Three diode modules turn with the shaft of a brushless alternator and feed its field. They need a carrier that holds them and draws off their heat.

- The shaft's seat is 120.08 mm across and starts at a shoulder of 140 mm, the datum. It has no key there, and may reach 120 °C.
- Each module is 94 × 34 mm, weighs 160 g and has two holes for M6, 80 mm apart. The modules stand crosswise to the radius, 120° apart, with their middles 103 mm from the axis.
- They must face an opening in the housing that runs from 5 to 135 mm behind the shoulder.
- The speed is 1,800 rpm. The diodes give off about 75 A × 2 V = 150 W into the cooling air.
- The finished rotor is threaded through a bore of 500 mm.
- Yearly need: 100.

Grip on a hot shaft without a key decides the material. The bore is 120 mm, 0.08 mm tight. Iron grows almost as steel does and stays tight. Aluminium would grow 0.0000115 × 120 × 58 = 0.08 mm more than the shaft by 78 °C and come loose.

GJL-300 is sand cast to a flange with a hub and turned all over, so it runs true.

The flange is 262 mm across, which just covers the modules' outer corners at 258 mm. At 12 mm thick it gives the six M6 threads two diameters of length, and it spreads the diodes' heat. Each module pulls outward with 0.16 × 188.5² × 0.103 = 586 N, shared by two screws.

The hub is 160 mm across and brings the seat to 38 mm in length. It stays 6 mm inside the modules, room enough for the 4 mm root radius. A lead-in at the flange end of the bore helps it on to the shaft.

CAD program (OpenSCAD, mm):

```openscad
// Rectifier carrier. x runs along the alternator's shaft; the shoulder, the brief's datum, is at x = RECTIFIER_X, and the hub points away from it.

$fn = 180;

RECTIFIER_SEAT = 120;
RECTIFIER_X = 1110;
CARRIER_D = 262;
CARRIER_T = 12;
CARRIER_HUB = [160, 38];  // diameter, length
HUB_FILLET = 4;
DIODE_R = 103;
DIODE_HOLES = 80;
DIODE_HOLE_D = 6;
eps = 1;

bore = RECTIFIER_SEAT / 2;
hub = CARRIER_HUB[0] / 2;
end = CARRIER_HUB[1];

// A profile of (radius, x) revolved about the x axis.
module turned(profile) {
    rotate([0, 90, 0])
        rotate_extrude()
            polygon(profile);
}

// Holes through the flange, a pair for each of the three diodes.
module diode_holes() {
    for (k = [0 : 2], y = [-DIODE_HOLES / 2, DIODE_HOLES / 2])
        rotate([120 * k, 0, 0])
            translate([-eps, y, DIODE_R])
                rotate([0, 90, 0])
                    cylinder(d = DIODE_HOLE_D, h = CARRIER_T + 2 * eps);
}

module carrier() {
    difference() {
        turned(concat(
            [
                [bore, 2],
                [bore + 1, 0],
                [CARRIER_D / 2, 0],
                [CARRIER_D / 2, CARRIER_T]
            ],
            // fillet between flange and hub
            [for (a = [270 : -5 : 180])
                [hub + HUB_FILLET + HUB_FILLET * cos(a),
                 CARRIER_T + HUB_FILLET + HUB_FILLET * sin(a)]],
            [
                [hub, end - 1],
                [hub - 1, end],
                [bore, end]
            ]
        ));
        diode_holes();
    }
}

translate([RECTIFIER_X, 0, 0])
    carrier();
```
